The left half of an airplane's V-tail is a removable panel with a movable surface at its rear. Design the fixed body, which carries air loads into two carbon tubes.

Datum: leading edge, in the root face, on the panel's mid-plane.

- A plastic cuff covers the first 42 mm. Its section is symmetric, 200 mm chord: an 11% thick NACA shape, thickened to 3 mm at the trailing edge and so 23.7 mm at most. It ends 141 mm aft; its wall and fit take up to 1.8 mm all round, and its end wall at the root face takes 2 mm.
- Tubes, 6 mm outside, on the mid-plane: 106 mm aft, reaching 278 mm out; 31 mm aft, reaching 98 mm out.
- Servo box: 48 to 96 mm out, 50 to 96 mm aft, its top 5.5 mm above the mid-plane. Its lead comes from a contact block 69 mm aft at the root, on the mid-plane, 12 mm wide, 6 mm high and reaching 10 mm out.
- Movable surface: hinge line 144 mm aft, from 41 to 278 mm out; three hinge points, 74, 164 and 254 mm out, with 4.5 mm shanks, 21 mm long.
- Area with surface and cuff: at least 0.05 m². Length 370 mm at most.
- Air load 12 N. Outdoors; 2,000 a year.

A light, thick, hollowed shape calls for moulded foam. I use EPO beads and let every bed and pocket open toward the lower face, so that a straight-opening mould makes them; the pockets have 3° of draft. The upper skin stays whole.

The root is drawn in to fill the cuff. Outboard of it the 11% section tapers from 200 to 170 mm of chord and ends in a rounded tip, 328 mm from the root face. With the surface and the cuff, that gives about 0.054 m².

The long tube carries the bending and runs as far as the surface does. The servo's pocket ends ahead of it, so the foam beside the tube isn't cut. About 5 mm of foam remains over the box. A way, 11 to 14 mm deep, leads from the contact block to the servo.

Along the movable surface the foam ends 0.5 mm ahead of the hinge line. The three hinge holes, 4.6 mm across, lie across the mould's opening and are made afterwards.

The part in CadQuery (millimetres):

```python
"""Tail panel left. x runs outward, y aft and z up; the brief's datum lies at (78, 828, 0)."""

import math
import cadquery as cq

FOAM_DRAFT = 3
WALL = 2
GLUE = 0.05
POCKET_REACH = 40
TRAILING_EDGE = 3  # the beads need this much
TAIL_THICK = 0.11
CUFF_X = 78
CUFF_END_Y = 969
TAIL = [(120, 828, 1028), (323, 864, 1034)]
TAIL_TIP = [TAIL[1], (348, 873, 1034), (371, 892, 1032), (389, 921, 1026), (400, 952, 1017), (406, 979, 1007)]
RUDDER_SPAN = (-15, 222)  # along x, from RUDDER_HINGE
RUDDER_HINGE = (134, 972, 0)
RUDDER_KNUCKLES = [(x, 0) for x in (18, 108, 198)]
TAIL_SPAR = (6, 4, 330)
TAIL_PIN = (6, 4, 150)
TAIL_SPAR_Y, TAIL_PIN_Y, TAIL_SPAR_X = 934, 859, 26
TAIL_WAYS = [((75, 104, 870, 906), 4), ((100, 174, 869, 880), 1)]
HINGE_GAP = 0.5
SHANK_D = 4.5
HINGE_HOLE_DEPTH = 21.5
SERVO_BODY = (28.5, 13, 27)
SERVO_OFFSET = 7.25
SERVO_Y = -78
SERVO_Z = -2.5
BOX_PLAN = (-8, 40, -23, 23)
BOX_WALL = 1.3
BOX_HALF = 6.6
SERVO_TAPE = (24, 24, 2 * BOX_HALF - SERVO_BODY[1])  # as thick as the room that the servo leaves in its box
SERVO_BOX = (0, SERVO_Y + SERVO_OFFSET, SERVO_Z + SERVO_TAPE[2] / 2)


def pocket(u0, u1, v0, v1, ceiling, play=0):
    """A drafted pocket that opens downward; the outline holds at its ceiling."""
    more = POCKET_REACH * math.tan(math.radians(FOAM_DRAFT)) + play
    return (
        cq.Workplane("XY", origin=((u0 + u1) / 2, (v0 + v1) / 2, ceiling - POCKET_REACH))
        .rect(u1 - u0 + 2 * more, v1 - v0 + 2 * more)
        .extrude(POCKET_REACH, taper=FOAM_DRAFT)
    )


def channel(x, y, z, size):
    """The bed of a tube along x, open downward."""
    width = size[0] + 2 * GLUE
    return (
        cq.Workplane("YZ", origin=(x, y, z - POCKET_REACH / 2))
        .slot2D(POCKET_REACH + width, width, 90)
        .extrude(size[2])
    )


def airfoil(x, lead, trail, end=None, inset=0):
    """A NACA four-digit section across x, cut off at end and drawn in by inset."""
    chord, points = trail - lead, []
    last = ((end or trail) - inset - lead) / chord
    for k in range(-12, 13):
        u = last * (1 - math.cos(k * math.pi / 24))
        half = 5 * TAIL_THICK * chord * (0.2969 * u**0.5 - 0.126 * u - 0.3516 * u**2 + 0.2843 * u**3 - 0.1036 * u**4)
        points.append(cq.Vector(x, lead + u * chord, math.copysign(half + TRAILING_EDGE / 2 * u**0.5, k)))
    along = [cq.Vector(0, -1, 0), *(b - a for a, b in zip(points, points[2:])), cq.Vector(0, 1, 0)]
    points = [p + way.normalized().cross(cq.Vector(1, 0, 0)) * inset for p, way in zip(points, along)]
    return cq.Wire.assembleEdges(
        [cq.Edge.makeSpline(points, parameters=list(range(25))), cq.Edge.makeLine(points[-1], points[0])]
    )


def cuff_loft(*stations):
    """The fixed part of the tail's root section, between stations (x, inset)."""
    sections = [airfoil(x, *TAIL[0][1:], end=CUFF_END_Y, inset=inset) for x, inset in stations]
    return cq.Workplane(obj=cq.Solid.makeLoft(sections))


def tail_skin():
    inner, tip = (cq.Solid.makeLoft([airfoil(*row) for row in rows]) for rows in (TAIL, TAIL_TIP))
    return cq.Workplane(obj=inner).union(cq.Workplane(obj=tip))


def tail_blank():
    hinge_x, hinge_y, _ = RUDDER_HINGE
    surface_gap = cq.Workplane("XY", origin=(hinge_x + RUDDER_SPAN[0], hinge_y - HINGE_GAP, 0)).box(
        RUDDER_SPAN[1] - RUDDER_SPAN[0], 100 + HINGE_GAP, 2 * POCKET_REACH, centered=(False, False, True)
    )
    return tail_skin().cut(surface_gap).union(cuff_loft((CUFF_X + WALL, 1.8), (TAIL[0][0], 1.3)))


def tail_pockets():
    beds = [channel(TAIL_SPAR_X, TAIL_SPAR_Y, 0, TAIL_SPAR), channel(TAIL_SPAR_X, TAIL_PIN_Y, 0, TAIL_PIN)]
    box = pocket(*BOX_PLAN, BOX_HALF + BOX_WALL, play=0.2).translate(SERVO_BOX).translate(RUDDER_HINGE)
    return [*beds, box, *(pocket(*plan, ceiling) for plan, ceiling in TAIL_WAYS)]


def shank_bores():
    """The holes for the hinge points, which run forward from the hinge."""
    return (
        cq.Workplane("XZ", origin=RUDDER_HINGE)
        .workplane(offset=-SHANK_D)
        .pushPoints(RUDDER_KNUCKLES)
        .circle(SHANK_D / 2 + GLUE)
        .extrude(HINGE_HOLE_DEPTH + SHANK_D)
    )


def make_tail_panel_left():
    panel = tail_blank()
    for tool in tail_pockets():
        panel = panel.cut(tool)
    return panel.cut(shank_bores())


result = make_tail_panel_left()
```
